Between shoulder and elbow, a humanoid robot's steel arm tube needs a smooth white cover.
- Datum: elbow centre, z up, x forward along the forearm.
- The tube is 25 mm in diameter and upright. Below z 50 it bends forward on a radius of 50.
- The cover goes on from the tube's upper end and must sit centred, without rattling.
- Above it, the shoulder cap's underside lies at z 184; they mustn't touch.
- Below it sits a ball-shaped elbow of radius 34, which runs forward into a forearm of about that radius. The cover should hide the top of the ball and leave the forearm free.
- Stay within 50 of the tube's axis.
- It carries nothing but its own weight. Guests may grasp it.
- Left and right should be the same piece: 300 a year.

This is a thin sleeve, alike on both sides, so 300 a year can share one simple injection mould. ABS suits it, as it takes paint well.

The sleeve runs from z 23 to z 182, which leaves 2 mm under the shoulder cap. Its radius grows from 32 at the top to 39 at the foot. That looks like an arm and lets the part draw off a long core. The wall is 2.4 thick.

Only the closed top touches the tube. A hub there, 30 deep, fits with 0.2 clearance at its upper end and opens slightly downward, so the core pulls out and glue finds room. Below it the sleeve is hollow, which gives the tube space to bend. Until the glue sets, the hub's play lets the foot stray 3.6 mm from centre and nothing on the sleeve fixes its height. So it is glued in a jig that grips the tube, centres the foot on it and holds the top at z 182. Roof, wall and hub meet in R1.2 inside, so the corners aren't sharp where a grasping hand would load them.

At the foot, an arched notch clears the forearm. It is open downward, so the mould needs no slide.

The part in build123d (millimetres):

```python
"""Upper arm."""

from build123d import *

LEAD_IN = 0.5  # chamfer on the top's outer edge and in the hub's mouth
ELBOW_Z = 778
CAP_Z = 962
ELBOW_R = 34
SLEEVE_TOP_R, SLEEVE_FOOT_R, SLEEVE_FOOT, SLEEVE_KNEE, SLEEVE_TOP = 32, 39, 23, 104, CAP_Z - 2 - ELBOW_Z
SLEEVE_SKIN, SLEEVE_HUB = 2.4, 30
CORE_D = 25


def at(point, way=(0, 0, 1), across=None):
    """The place whose z points along way."""
    return Plane(origin=point, x_dir=across, z_dir=way).location


def turned(profile):
    """A solid of revolution about z from (radius, z) points."""
    with BuildPart() as part:
        with BuildSketch(Plane.XZ):
            with BuildLine():
                Polyline(*profile, close=True)
            make_face()
        revolve(axis=Axis.Z)
    return part.part


UP = (Align.CENTER, Align.CENTER, Align.MIN)


def upper_arm_body():
    return turned([(0, SLEEVE_FOOT), (SLEEVE_FOOT_R, SLEEVE_FOOT), (SLEEVE_TOP_R + 2, SLEEVE_KNEE), (SLEEVE_TOP_R, SLEEVE_TOP - LEAD_IN), (SLEEVE_TOP_R - LEAD_IN, SLEEVE_TOP), (0, SLEEVE_TOP)])


bore, roof, mouth = CORE_D / 2 + 0.2, SLEEVE_TOP - SLEEVE_SKIN, SLEEVE_TOP - SLEEVE_HUB  # the bore's play is for glue; a jig centres the sleeve while it sets
with BuildPart() as part:
    add(upper_arm_body())
    add(turned([(0, SLEEVE_TOP), (bore, SLEEVE_TOP), (bore + 0.3, mouth + LEAD_IN), (bore + 0.8, mouth), (bore + 2.2, mouth), (bore + 2.6, roof), (SLEEVE_TOP_R - SLEEVE_SKIN, roof),
                (SLEEVE_TOP_R + 2 - SLEEVE_SKIN, SLEEVE_KNEE), (SLEEVE_FOOT_R - SLEEVE_SKIN, SLEEVE_FOOT), (0, SLEEVE_FOOT)]), mode=Mode.SUBTRACT)
    fillet(part.edges().filter_by_position(Axis.Z, roof - 0.1, roof + 0.1), SLEEVE_SKIN / 2)  # where the roof meets wall and hub
    with Locations(at((0, 0, 0), (1, 0, 0))):  # the notch over the forearm
        Cone(ELBOW_R - 1, ELBOW_R + 4, 50, align=UP, mode=Mode.SUBTRACT)

result = part.part
```
